Sample tubes and other small things, up to 1 kg, need a ledge behind the front post of a rover's instrument cage. The post is 30 mm profile with a vertical slot in its outer side face, which takes M6 screws. The datum is that face at the slot's centre line. The ledge must lie inside the cage, behind the post's rear face at 15 mm, and may reach 100 mm back and 60 mm inward. Two of these ledges hang one above the other with their screws 30 mm apart, so they mustn't overlap in height. The rover shakes, and the air is damp. With two on every rover, 50 are wanted a year.

The fixing is outside the post and the ledge is inside the cage, so the sheet has to pass behind the post. A flat tab lies on the post's outer face with one 6.6 mm hole. It runs back past the post, and there the sheet folds inward over its upper edge.

The ledge is 68 mm long and 45 mm deep. It starts 17 mm behind the slot's centre, which clears the post by 2 mm. From 14 mm below the screw to 14 mm above it, the piece is 28 mm high, so two fit at 30 mm pitch.

One kilogram at 51 mm from the screw turns it with 0.5 N m, which the clamped M6 holds by friction.

A flat, open ledge doesn't keep its load: a tube rolls off when the rover shakes. A lip could rise only 2 mm before it overlapped the piece above. So the ledge has two slots, 18 mm long from front to back and 3 mm wide, for 16 mm hook-and-loop straps, which are bought with it. Their middles lie 34 and 68 mm behind the screw, and their outer edges 11 mm inward of the post's outer face. Each strap passes up through its slot, over the tubes and back under the ledge's inner edge, which leaves 28 mm of depth for the tubes.

It is 3 mm mild steel, laser-cut and bent once at a 3 mm inner radius. It is tumbled to take off sharp edges, then zinc plated.

CAD program (CadQuery, mm):

```python
"""Shelf. About its screw; the post's face lies on x = 0."""

import cadquery as cq

BAR = 30
PLATE_T = 3
SHELF_DROP = 14
STRAP_SLOT, STRAP_SLOT_X, STRAP_SLOT_Y = (18, 3), -12.5, (34, 68)  # length and width, then the middles; for 16 mm straps
CLEAR = {3: 3.4, 4: 4.5, 5: 5.5, 6: 6.6, 6.35: 6.8, 8: 8.5}  # clearance holes

near, far, low, high = BAR / 2 + 2, 85, -14, SHELF_DROP - 2 * PLATE_T - 1

ledge = (
    cq.Workplane("XZ", origin=(0, near, 0))
    .polyline([
        (PLATE_T, low),
        (PLATE_T, SHELF_DROP),
        (-42, SHELF_DROP),
        (-42, SHELF_DROP - PLATE_T),
        (0, SHELF_DROP - PLATE_T),
        (0, low),
    ])
    .close()
    .extrude(near - far)
    .edges("|Y and >X and >Z")
    .fillet(2 * PLATE_T)
    .edges("|Y")
    .edges(cq.selectors.NearestToPointSelector((0, (near + far) / 2, SHELF_DROP - PLATE_T)))
    .fillet(PLATE_T)
)

tab = (
    cq.Workplane("YZ")
    .polyline([(-12, low), (near, low), (near, high), (-12, high)])
    .close()
    .extrude(PLATE_T)
    .edges("|X and <Y")
    .fillet(3)
)

screw_hole = cq.Workplane("YZ").circle(CLEAR[6] / 2).extrude(PLATE_T)

# the straps that hold the load come up through the ledge
strap_slots = (
    cq.Workplane("XY")
    .pushPoints([(STRAP_SLOT_X, y) for y in STRAP_SLOT_Y])
    .slot2D(*STRAP_SLOT, angle=90)
    .extrude(SHELF_DROP)
)

result = ledge.union(tab).cut(screw_hole).cut(strap_slots)
```
